- Opens and shuts one vacuum passage in a rotating chuck table by moving a needle along a radial bore. An operator turns it from the table's rim with a screwdriver.
- Positions are distances r from the table's axis.
- Bore: 8.5 mm diameter from r = 35 to 162, then thread M12 × 1.5 out to the rim at r = 180.
- Needle: stainless rod, 5 mm diameter. Its outer end lies at r = 145 when open. It moves 3.4 mm inward to shut.
- A cross hole reaching out to r = 126.5 must stay free.
- Seal the bore to the outside against 80 kPa of vacuum and 0.4 MPa of flushing water.
- Nothing may stand out past the rim, which turns at 300 rpm in water and slurry.
- Make 160 a year.

One turned piece holds the needle, seals the bore and carries the thread. The load is small: 0.4 MPa on an 8.5 mm bore is 23 N. Free-cutting 303 stainless suits the water and the lathe.

It is 41 mm long, from r = 138 to 179 when open, so it lies 1 mm inside the rim. Shut, its nose is at about r = 134.6, still clear of the cross hole.

- The 4.97 mm hole in the nose grips the needle, pressed in 7 mm deep.
- The 8.3 mm shank guides in the bore. Its groove for a 6 × 1.5 O-ring sits 12 mm from the nose, past the end of the needle's hole; over that hole the wall would be only about 0.6 mm.
- The 12 mm of M12 × 1.5 thread shuts the needle in just over two turns and stays engaged throughout.
- A slot 1.6 mm wide and 2.5 mm deep takes the screwdriver.

CAD program (build123d, mm):

```python
"""Needle screw. The needle is pressed into its nose; a screwdriver turns it from the table's rim.

z runs outward from the nose, which lies at r = 138 when open.
"""

from build123d import *

NEEDLE_D = 5
NEEDLE_SET = 7
NEEDLE_BORE = 8.5
NEEDLE_SCREW_L = 41
NEEDLE_THREAD = 12
NEEDLE_SCREW_D = 12
NEEDLE_SLOT_W = 1.6
NEEDLE_SLOT_H = 2.5
NEEDLE_SEAT = NEEDLE_D - 0.03
SQUEEZE, GROOVE_W = 0.2, 1.35  # of an O-ring's cord
CUT = Mode.SUBTRACT
ON_BASE = (Align.CENTER, Align.CENTER, Align.MIN)


def slab(w, h, z0, z1, r=0, at=(0, 0), mode=Mode.ADD):
    """A rectangle with corners of radius r, extruded from z0 to z1."""
    with BuildPart() as feature:
        with BuildSketch(Plane.XY.offset(z0)), Locations(at):
            RectangleRounded(w, h, r) if r else Rectangle(w, h)
        extrude(amount=z1 - z0)
    add(feature.part, mode=mode)


def disc(d, z0, z1, at=(0, 0), mode=Mode.ADD):
    with Locations((*at, min(z0, z1))):
        Cylinder(d / 2, abs(z1 - z0), align=ON_BASE, mode=mode)


def bore(d, z0, z1, at=(0, 0)):
    disc(d, z0, z1, at, CUT)


def outline(points, r=0):
    with BuildSketch() as sketch:
        Polygon(*points, align=None)
        if r:
            fillet(sketch.vertices(), r)
    return sketch.sketch


def turned(profile, mode=Mode.ADD):
    """A closed profile of (radius, z), revolved about z."""
    revolve(Plane.XZ * outline(profile), Axis.Z, mode=mode)


def ring(outer, inner, z0, z1, mode=Mode.ADD):
    turned([(inner / 2, z0), (outer / 2, z0), (outer / 2, z1), (inner / 2, z1)], mode)


def o_ring_groove(hole, cord, z):
    """Round a spigot, for a ring that seals in this hole."""
    ring(hole + 1, hole - 2 * (1 - SQUEEZE) * cord, z - GROOVE_W * cord / 2, z + GROOVE_W * cord / 2, CUT)


shank, crest, shoulder = NEEDLE_BORE / 2 - 0.1, NEEDLE_SCREW_D / 2, NEEDLE_SCREW_L - NEEDLE_THREAD
with BuildPart() as p:
    turned([(0, 0), (shank - 0.5, 0), (shank, 1), (shank, shoulder), (crest, shoulder + 2), (crest, NEEDLE_SCREW_L - 1), (crest - 1, NEEDLE_SCREW_L), (0, NEEDLE_SCREW_L)])
    o_ring_groove(NEEDLE_BORE, 1.5, 12)
    bore(NEEDLE_SEAT, 0, NEEDLE_SET + 1)
    slab(NEEDLE_SLOT_W, NEEDLE_SCREW_D, NEEDLE_SCREW_L - NEEDLE_SLOT_H, NEEDLE_SCREW_L, mode=CUT)

result = p.part
```
